On a tool carrier's three-point linkage, each lower link and its lift cylinder hang between two cheeks that stand on a vertical base plate. This part is the inner cheek.

- Datum: the base plate's front face, and the ground. The plate reaches from 198 to 382 mm above ground.
- Link pin: 138 mm forward, 280 high. Cylinder pin: 100 mm forward, 345 high. Both pins are 19.8 mm thick and must not turn loose in worn holes. Each has its head outside the outer cheek and an M12 lock nut, 18 mm across flats, at this cheek's inner face; the nut is drawn up against the pin's shoulder.
- Link and cylinder bosses are 68 mm wide and fill the space from 141 to 209 mm off the machine's centre line. A shaft guard stands at 100 mm.
- The cylinder pushes down with 25 kN, shared equally by both cheeks. The link pushes or pulls with 9 kN, shared likewise.
- Mud, rain, shocks.
- Yearly need: 100.

Both pins and the base lie in one plane, so a flat plate welded on edge to the base is enough. It is laser-cut from 15 mm S355, and its two holes are finished to 20 mm in a jig, because a laser-cut hole is too rough and tapered for a pin that carries load.

Half the cylinder's push is 12.6 kN, 100 mm out from the base. The foot is 157 mm high, so its modulus is 15 × 157² / 6 = 61,600 mm³ and the stress is 20 MPa. The pin presses its hole with 12,600 / (20 × 15) = 42 MPa. Thickness therefore goes into hole wear and weld size more than strength.

The pins' nuts alone are too small: at 18 mm across flats and about 20 mm across corners they hardly catch on the 20 mm holes, and can slip through once these wear. Each pin therefore gets a 13 × 24 × 2.5 mm washer between its shoulder and the nut, which can't pass until a hole has worn to 24 mm. The pins' designer is asked for the washers and for 2.5 mm more thread, 20.5 mm instead of 18, so that the nut's locking ring still grips full thread. The pins then end 104 mm off the centre line, 4 mm clear of the shaft guard. This cheek's inner face is flat round both holes, so the washers need no change to it.

The outline tapers round the two pins with radii of 30 and 35 mm and leaves at least 26 mm of metal beside each hole. The tumbler breaks the edges before the holes are finished.

The part in CadQuery (millimetres):

```python
"""Hitch lug. x runs through its thickness, y rearward from the base plate's back face, z up from the ground. The base plate's front face lies at y = -12."""

import cadquery as cq

BASE_T = 12
UPRIGHT_T = 15
LINK_PIVOT = (-150, 280)
RAM_FOOT = (-112, 345)
PIN_D = 20

HITCH_FOOT = [(-BASE_T, 215), (-160, 225, 30), (-200, 285, 35), (-145, 385, 30)]


def corner(y, z):
    """Selects the upright edge through one corner of the outline."""
    return cq.selectors.NearestToPointSelector((UPRIGHT_T / 2, y, z))


part = (
    cq.Workplane("YZ")
    .polyline([c[:2] for c in HITCH_FOOT] + [(-BASE_T, 372)])
    .close()
    .extrude(UPRIGHT_T)
)
for y, z, radius in HITCH_FOOT[1:]:
    part = part.edges(corner(y, z)).fillet(radius)

pins = cq.Workplane("YZ").pushPoints([LINK_PIVOT, RAM_FOOT]).circle(PIN_D / 2).extrude(UPRIGHT_T)

result = part.cut(pins)
```
